Our wheelchair needs a strap eye at each rear corner, to ISO 7176-19. The opening must be 25 mm long and 50 mm across, clear, for a hook.

Zero is the outer face of the chair's side rail, at the front end of your part. The rail runs back about 69 mm from there and stops. Below the part stands an upright rib, 7.9 mm thick, lying against the rail's face and reaching back to 117 mm. The opening has to start there, and the strap's pull should run in line with the rib so that it does not twist the rail.

The strap pulls back and down, 54 degrees off the part's plane: 2 kN in hard braking. A crash pulls much harder; bending is then allowed, tearing is not, and we will test it. Expect mud and road salt. Each chair has two, so 600 a year.

A strap eye with a long root is a flat shape: S355 plate, 9.53 mm thick, laser-cut, welded to rail and rib, then powder coated.

The opening is centred 4 mm outside the rail's face, on the rib's middle. It is 25 x 50 mm with 6 mm corners, which leaves no allowance for the coat, about 0.2 mm; that is still to be added. It has 14 mm of steel on both sides and behind. Taken as a beam simply supported over 50 mm, the rear bar sees about 140 MPa from 2 kN at that angle.

Along the rail only a strip 12 mm wide is needed for the weld. Behind 50 mm it widens outward to the eye. On the inner side it can spread only past the rail's end, so its edge steps in at 73 mm and then slants to the eye's full width of 78 mm. Radii of 20 and 40 mm on the outer edge keep the load from gathering in a corner. The inner edge needs one too: the inside corner of its step at 73 mm lies about 4 mm behind the rail's end, and if it were sharp, the plate could tear from there in a crash. So it has a 3 mm radius; the 5 mm step has room for it, and it clears the rail by about 1 mm. Total length is 156 mm.

The model, in CadQuery:

```python
"""Tie down plate. x runs forward and is 0 at the part's front end, so the part lies at negative x; y runs out from the chair's middle, and the rail's outer face is at y = 174.04. The eye lies in line with the rib, so that the strap doesn't twist the rail."""

import cadquery as cq

T3 = 3.04
T8 = 7.94
T10 = 9.53
BASE_W = 171
TIE_DOWN_L = 156
TIE_DOWN_EYE, TIE_DOWN_BAR = (25, 50), 14  # the opening that ISO 7176-19 asks for, and the steel round it

EYE_FRONT = TIE_DOWN_BAR + TIE_DOWN_EYE[0] - TIE_DOWN_L

face, eye = BASE_W + T3, TIE_DOWN_EYE[1] / 2
mid = face + T8 / 2
inner, outer = mid - eye - TIE_DOWN_BAR, mid + eye + TIE_DOWN_BAR
corners = [(0, face, 0), (0, face + 12, 3), (-50, face + 12, 40), (-102, outer, 20), (-TIE_DOWN_L, outer, 16), (-TIE_DOWN_L, inner, 16), (-102, inner, 20), (-73, face - 5, 4), (-73, face, 3)]  # the last radius keeps the load from gathering at the step behind the rail's end

plate = cq.Workplane("XY").polyline([(x, y) for x, y, r in corners]).close().extrude(T10)
for x, y, r in corners:
    if r:
        plate = plate.edges("|Z").edges(cq.selectors.NearestToPointSelector((x, y, T10 / 2))).fillet(r)

opening = (
    cq.Workplane("XY")
    .center(EYE_FRONT - TIE_DOWN_EYE[0] / 2, mid)
    .rect(*TIE_DOWN_EYE)
    .extrude(T10)
    .edges("|Z")
    .fillet(6)
)

result = plate.cut(opening)
```
